The copper wires of a pump motor must not touch the steel core they lie in. Design the insulation that lines each slot. A motor has 24 slots, so we use 480,000 a year.

The slot runs 90 mm through the core, and its edges at both ends are sharp stamped steel. In section it has a round bottom of 3.85 mm radius and two straight flanks, each 9.9 mm long. They close in to 5 mm apart at the mouth. The area is about 89 mm².

Each slot takes 76 enamelled wires with 0.8 mm of copper, at 230 V to the core. A separate U-shaped wedge of film then shuts the mouth, its legs lapping about 3 mm inside the liner. The end turns begin 3.5 mm beyond each end of the core. Varnish finally soaks the whole winding and sets it solid.

Space and voltage pull against each other here. Polyester film withstands well over 10 kV/mm, so 0.25 mm holds more than 2.5 kV against the 230 V in service. Laid round the slot, it takes 32.5 × 0.25 = 8 mm² of the 89 mm². Film of twice the thickness would take 16 mm² from the wires.

The liner follows the slot's round bottom and both flanks, so the wires press it against steel everywhere and leave no hollow to tear into. It stays open at the mouth, where the wires enter. Its flanks run right down to the mouth, so the wedge's legs lap inside them and no bare steel faces the copper.

It is 96 mm long and stands 3 mm out of the core at each end. That keeps the wires off the sharp edges where they turn, and stops 0.5 mm short of the end turns.

Each piece is a plain rectangle, cut from film with a steel-rule die and folded to shape. The varnish holds it in place.

The model, in FreeCAD:

```python
"""Slot liner."""

from math import cos, radians, sin
import FreeCAD as App
import Part
from FreeCAD import Vector

STACK_L = 90
SLOTS = 24
SLOT_R = 3.85
SLOT_FLANK = 9.9
LINER_T = 0.25
LINER_CUFF = 3
LINER_L = STACK_L + 2 * LINER_CUFF


def slot_outline(inset=0, flank=SLOT_FLANK, radius=SLOT_R, count=SLOTS):
    """A slot about the centre of its round end; the teeth between slots are parallel."""
    r, a = radius - inset, radians(180 / count)
    x, y = -r * sin(a), r * cos(a)
    mouth_x, mouth_y = x - flank * cos(a), y - flank * sin(a)
    arc = Part.Arc(Vector(x, -y, 0), Vector(r, 0, 0), Vector(x, y, 0)).toShape()
    sides = Part.makePolygon([
        Vector(x, y, 0),
        Vector(mouth_x, mouth_y, 0),
        Vector(mouth_x, -mouth_y, 0),
        Vector(x, -y, 0),
    ])
    return Part.Face(Part.Wire([arc] + sides.Edges))


outer = slot_outline().extrude(Vector(0, 0, LINER_L))
inner = slot_outline(LINER_T, SLOT_FLANK + 1).extrude(Vector(0, 0, LINER_L))
liner = outer.cut(inner)

result = liner
Part.show(result)
```
